This is the outward half of a toy robot's hollow upper arm. The same piece should serve left and right, at 200,000 a year.

Datum: z = 0 is the shoulder axis, x is measured outward from the robot's middle, and y runs front to back.
- It meets the inner half at x = 45.5. That half's rim is 26 mm wide at z = −5, 14.4 mm at z = −23 and 10.8 mm at z = 14.
- The inner half has two 2 mm pins, 3 mm long, at y = ±7.5, z = −5.
- A rigid elbow enters from below at z = −23. Its shank spans x = 45.6 to 54.4 and y = ±3.5. Its ears, y = ±5.2, lie from z = −8.3 to −6.3 and must hold it in.
- A trim pad lies on top, sloping down outward at 36 degrees. Its stud, 1 mm long and 2 mm across, is centred at x = 51.8, z = 9.5.
- A side push on the hand puts 1.4 N m and 30 N into the elbow.
- The halves are joined for good.

The elbow's moment sets the inside of this shell. The shank is held at two places, the end wall at z = −23 and a bulkhead at z = −9.2, about 13 mm apart. So 1.4 N m becomes about 110 N at the bulkhead and 140 N at the end wall, one on each half. Over the shank's 7 mm width that is roughly 12 MPa on the 1.3 mm bulkhead and 11 MPa on the 1.8 mm wall, which ABS bears. Both are notched to fit the shank within 0.05 mm in the direction of the push. The elbow's ears lie behind the bulkhead, so it cannot pull out.

The half is a moulded shell, symmetrical front to back, so that it fits either arm. Two posts have tapered 2.2 mm sockets with lead-ins for the pins, which line up the seam for cementing.

The pad's stud needs a hole in a sloping roof. I run a 4.2 mm hole along x, the way the mould opens, so it needs no side action.

The part in FreeCAD (millimetres):

```python
"""Upper arm outer."""

import math

import FreeCAD as App
import Part
from FreeCAD import Vector

DRAFT = 0.6
LEAN = 2.0  # draft of the sculpted halves at their seam
GAP = 0.1  # how far a lead-in's cone runs on past the hole's edge
BOSS = 4.2
PIN = 2.0
PLAY, LEAD = 0.2, 0.4  # across a pin or spigot in its hole, and the lead-in at a hole's mouth
ARM_WALL = 1.8
UPPER_SEAM = 45.5
UPPER_ARM = [
    (-23.0, 0, 7.2, 1.0, (10.9, 4.0, 0.4), (2.6, 3.0, 0.2)),
    (-21.5, 0, 8.6, 0.7, (11.7, 4.0, 0.3), (3.0, 3.0, 0.2)),
    (-15.0, 0, 11.6, 0.2, (13.0, 4.2, 0.2), (3.7, 3.5, 0.2)),
    (-5.0, 0, 13.0, 0.0, (13.9, 4.2, 0.0), (3.7, 4.0, 0.0)),
    (4.0, 0, 12.6, -0.2, (13.7, 3.8, -3.0), (3.7, 4.0, -0.1)),
    (10.0, 0, 10.4, -0.8, (13.3, 3.5, -6.8), (3.6, 3.5, -0.3)),
    (13.2, 0, 7.4, -1.2, (12.9, 3.5, -8.9), (3.2, 3.0, -0.5)),
    (14.1, 0, 5.4, -1.3, (12.6, 3.5, -9.2), (2.6, 3.0, -0.6)),
]
ELBOW_TOP = UPPER_ARM[0][0]
SHANK_X = (45.6, 54.4)
SHANK_HALF = 3.5
BULKHEADS, BULKHEAD, FIT = (-9.2, -39), 1.3, 0.05
UPPER_PINS = [(-7.5, -5), (7.5, -5)]
PAD_SLOPE = math.degrees(math.atan2(-UPPER_ARM[-1][4][2], UPPER_ARM[-1][4][0]))
PAD_PLACE = App.Placement(Vector(UPPER_SEAM, 0, UPPER_ARM[-1][0]), App.Rotation(Vector(0, 1, 0), PAD_SLOPE))
X = Vector(1, 0, 0)


def slope(degrees):
    return math.tan(math.radians(degrees))


def post(at, way, d, length, draft=DRAFT):
    """A boss or a cored hole: d across where it starts, and wider by the draft along its way."""
    if draft:
        return Part.makeCone(d / 2, d / 2 + length * slope(draft), length, at, way)
    return Part.makeCylinder(d / 2, length, at, way)


def mouth(at, way, d):
    """The lead-in of a hole of d that starts at this point and runs along way."""
    return Part.makeCone(d / 2 + LEAD, d / 2 - GAP, LEAD + GAP, at, way)


def drafted(outline, start, end, grow=0, draft=DRAFT):
    """A prism over outline(x, grow) from x = start to x = end, wider by the draft toward the end."""
    wires = [outline(start, grow), outline(end, grow + abs(end - start) * slope(draft))]
    return Part.makeLoft(wires, True, True)


def oblong(y0, y1, z0, z1):
    def outline(x, g):
        corners = [(y0 - g, z0 - g), (y1 + g, z0 - g), (y1 + g, z1 + g), (y0 - g, z1 + g)]
        return Part.makePolygon([Vector(x, y, z) for y, z in corners + corners[:1]])
    return outline


def spline(points, first, last):
    """A cubic spline through the points at parameters 0, 1, 2..., with these derivatives at its ends."""
    n = len(points) - 1
    ways, factors = [first], [0.0]
    for i in range(1, n):
        factors.append(1 / (4 - factors[-1]))
        ways.append(((points[i + 1] - points[i - 1]) * 3 - ways[-1]) * factors[-1])
    ways.append(last)
    for i in range(n - 1, 0, -1):
        ways[i] = ways[i] - ways[i + 1] * factors[i]

    after = [p + w * (1 / 3) for p, w in zip(points, ways)]
    before = [p - w * (1 / 3) for p, w in zip(points, ways)]
    poles = [points[0], after[0]]
    poles += [after[i] * 2 - before[i + 1] for i in range(1, n)]
    poles += [before[n], points[n]]
    curve = Part.BSplineCurve()
    curve.buildFromPolesMultsKnots(poles, [4] + [1] * (n - 1) + [4], [float(i) for i in range(n + 1)], False, 3)
    return curve


def arch(half, depth, fullness, place):
    """Half a rounded outline, from +half over depth to -half, leaning in by the draft. Fullness 2 is an ellipse, 6 nearly square."""
    lean = min(slope(LEAN) * depth, 0.3 * half)
    fine = []
    for k in range(401):
        t = k * math.pi / 400
        h = abs(math.sin(t)) ** (2 / fullness) if 0 < k < 400 else 0
        u = (half - lean * h) * math.copysign(abs(math.cos(t)) ** (2 / fullness), math.cos(t))
        fine.append(Vector(u, depth * h, 0))
    run = [0.0]
    for a, b in zip(fine, fine[1:]):
        run.append(run[-1] + (b - a).Length)

    points, i = [fine[0]], 0
    for k in range(1, 12):
        s = run[-1] * k / 12
        while run[i + 1] <= s:
            i += 1
        points.append(fine[i] + (fine[i + 1] - fine[i]) * ((s - run[i]) / (run[i + 1] - run[i])))
    points.append(fine[-1])

    size = run[-1] / 12 / math.hypot(lean, depth)
    first, last = [place(-lean * size, way * depth * size) - place(0, 0) for way in (1, -1)]
    return spline([place(p.x, p.y) for p in points], first, last).toShape()


def even(rows, count):
    """Rows at even steps, on curves that pass through the given ones and never overshoot them."""
    steps = [math.hypot(b[0] - a[0], max(abs(v - u) for u, v in zip(a[1:], b[1:]))) for a, b in zip(rows, rows[1:])]
    rates = [[(v - u) / h for u, v in zip(a, b)] for a, b, h in zip(rows, rows[1:], steps)]
    slopes = [rates[0], *([2 * p * q / (p + q) if p * q > 0 else 0 for p, q in zip(a, b)] for a, b in zip(rates, rates[1:])), rates[-1]]
    out = []
    for i in range(count):
        s, k = i * sum(steps) / (count - 1), 0
        while k < len(steps) - 1 and s > steps[k]:
            s, k = s - steps[k], k + 1
        t, h = s / steps[k], steps[k]
        out.append([(1 + 2 * t) * (1 - t) ** 2 * a + t * (1 - t) ** 2 * h * p + t * t * (3 - 2 * t) * b + t * t * (t - 1) * h * q
                    for a, b, p, q in zip(rows[k], rows[k + 1], slopes[k], slopes[k + 1])])
    return out


def half_body(rows, inset, count, seam):
    """The outer half of a sculpted body, lofted along z. With an inset it is the room inside."""
    sections = []
    for row in even([(*r[:4], *r[4], *r[5]) for r in rows], count):
        z, centre, half, lift, depth, fullness, rise = row[:7]

        def place(u, v):
            return Vector(seam + v, centre + u, z + lift * inset + rise * v / depth)

        edge = arch(half - inset, depth - inset, fullness, place)
        line = Part.makeLine(edge.valueAt(edge.LastParameter), edge.valueAt(edge.FirstParameter))
        sections.append(Part.Wire([edge, line]))
    return Part.makeLoft(sections, True, False, False, 8)


def upper_arm(inset=0):
    """The left upper arm outside its seam."""
    return half_body(UPPER_ARM, inset, 22, UPPER_SEAM)


def hollow(outer, room, inside):
    """A shell: the outer body less its room, with bosses and ribs standing in it."""
    return outer.cut(room.cut(inside))


def arm_inside(places, seam, bulkhead):
    """A half's bulkhead, and its posts for the pins."""
    wall = drafted(oblong(-20, 20, bulkhead - BULKHEAD / 2, bulkhead + BULKHEAD / 2), seam, seam + 15)
    return [wall, *(post(Vector(seam, y, z), X, BOSS, 14) for y, z in places)]


def arm_sockets(places, seam):
    holes = []
    for y, z in places:
        at = Vector(seam, y, z)
        holes += [post(at, X, PIN + PLAY, 6, -DRAFT), mouth(at, X, PIN + PLAY)]
    return holes


def shank_notches(seam, end, bulkhead):
    """Where the elbow's shank lies in a half's end wall and in its bulkhead."""
    notch = oblong(-SHANK_HALF, SHANK_HALF, min(end, bulkhead) - 1, max(end, bulkhead) + 1)
    return [drafted(notch, SHANK_X[1] + FIT, seam - 1, FIT), drafted(notch, seam + 0.6, seam - 0.1, FIT, 30)]


def pad_hole():
    return post(PAD_PLACE.multVec(Vector(7.8, 0, -0.8)) - X * 5.5, X, 4.2, 11.5, 0)


half = hollow(upper_arm(), upper_arm(ARM_WALL), arm_inside(UPPER_PINS, UPPER_SEAM, BULKHEADS[0]))
half = half.cut([*arm_sockets(UPPER_PINS, UPPER_SEAM), *shank_notches(UPPER_SEAM, ELBOW_TOP, BULKHEADS[0]), pad_hole()])

result = half
Part.show(result)
```
